Support for a magnetic search coil beside a boom tube. The coil senses weak alternating fields along its length. Two supports carry each coil, and four are made a year.

- Tube: 12 mm outside.
- Coil sleeve: 20 mm outside, parallel to the tube, axes 49 mm apart.
- Coil and sleeve together weigh about 0.2 kg.
- 10 g in any direction during launch, including along the tube.
- The support must not form a closed electrical path round the coil.
- A spacer on the tube holds the two supports square. Both tube and sleeve slide in from the end.
- Vacuum and sun.

Everything this support does lies in one plane, so it can be a flat plate: two rings joined by a web. I laser-cut it from 3 mm 6061-T6, with no bends.

The holes are 12.1 and 20.1 mm, a sliding fit with room for adhesive. About 3 mm of metal surrounds each.

A closed metal ring round the coil would act as a shorted turn and weaken the signal. A slit 1.5 mm wide therefore opens the large ring at the top, opposite the web, where it carries least.

The web is 10 mm wide. A load along the tube is the worst, because it bends the plate across its thickness. Each support takes 10 N, 49 mm from the tube's axis. The weakest section is the lower ring's two sides, 5.9 mm wide together: 490 N mm on 5.9 × 3²/6 = 8.9 mm³ is 55 MPa at most. The 6061-T6 yields near 276. The post is painted after cutting, with both holes masked: they leave only 0.05 mm all round, which a coat of paint would fill, and the adhesive must grip bare metal.

CAD program (CadQuery, mm):

```python
"""Coil post."""

import cadquery as cq

TUBE_D = 12
COIL_D = 20
COIL_LIFT = 49
COIL_POST_T = 3
COIL_POST_SLIT = 1.5  # so that the ring is no shorted turn

post = (
    cq.Workplane("XY")
    .circle(TUBE_D / 2 + COIL_POST_T)
    .extrude(COIL_POST_T)
    .moveTo(0, COIL_LIFT)
    .circle(COIL_D / 2 + COIL_POST_T)
    .extrude(COIL_POST_T)
    .moveTo(0, COIL_LIFT / 2)
    .rect(10, COIL_LIFT)
    .extrude(COIL_POST_T)
    .moveTo(0, COIL_LIFT + COIL_D / 2)
    .rect(COIL_POST_SLIT, COIL_D)
    .cutBlind(COIL_POST_T)
    .moveTo(0, 0)
    .circle((TUBE_D + 0.1) / 2)
    .cutBlind(COIL_POST_T)
    .moveTo(0, COIL_LIFT)
    .circle((COIL_D + 0.1) / 2)
    .cutBlind(COIL_POST_T)
)

result = post
```
